A stair-climbing machine carries a pane of glass, and webbing straps back up its main hold. The straps need anchor points on the sides of the steel frame.

- Each anchor stands on a flat, upright steel face. The narrowest such face is 40 mm wide.
- Straps end in snap hooks of up to 10 mm stock and run level, in any direction from straight out to along the face.
- One strap between two anchors must be able to hold a 300 kg pane, so each anchor takes 1.5 kN.
- Hands and straps pass close by, so no sharp edges. Used outdoors.
- 600 a year.

The pull always lies in a level plane, so a flat eye standing edge-on to it is enough. It is laser-cut from 5 mm S235, tumbled to take off the edges, welded on and powder-coated with the frame.

The 14 mm hole passes a 10 mm snap hook. A 12 mm radius round it leaves 5 mm of metal on each side: 1.5 kN over 2 × 5 × 5 mm is 30 MPa. The hole stands 15 mm off the face. A pull along the face bends the 20 mm root with 22.5 Nm, about 68 MPa, well under the 235 MPa yield. The same pull up or down would bend the plate across its 5 mm and overload it, so straps must run level. The 20 mm root leaves 10 mm at each side of the narrowest face for the weld.

The model, in FreeCAD:

```python
"""Hook."""

import math
import FreeCAD as App
import Part
from FreeCAD import Vector

Z = Vector(0, 0, 1)
PLATE = 5


def eye(root, centre, radius, root_end):
    """A lug's outline: straight from both ends of its root to a round end about centre."""
    ends = []
    for point, turn in ((root, 1), (root_end, -1)):
        out = point - centre
        angle = turn * math.degrees(math.acos(radius / out.Length))
        ends.append(centre + App.Rotation(Z, angle).multVec(out) * (radius / out.Length))
    across = Z.cross(ends[0] - ends[1])
    tip = centre + across * (radius / across.Length)
    return Part.Face(Part.Wire([
        Part.LineSegment(root, ends[0]).toShape(),
        Part.Arc(ends[0], tip, ends[1]).toShape(),
        Part.LineSegment(ends[1], root_end).toShape(),
        Part.LineSegment(root_end, root).toShape(),
    ]))


face = eye(Vector(0, -10, 0), Vector(15, 0, 0), 12, Vector(0, 10, 0))
thickness = PLATE
holes = [(15, 0, 14)]

part = face.extrude(Z * thickness)
for u, v, diameter in holes:
    part = part.cut(Part.makeCylinder(diameter / 2, thickness, Vector(u, v, 0)))

result = part
Part.show(result)
```
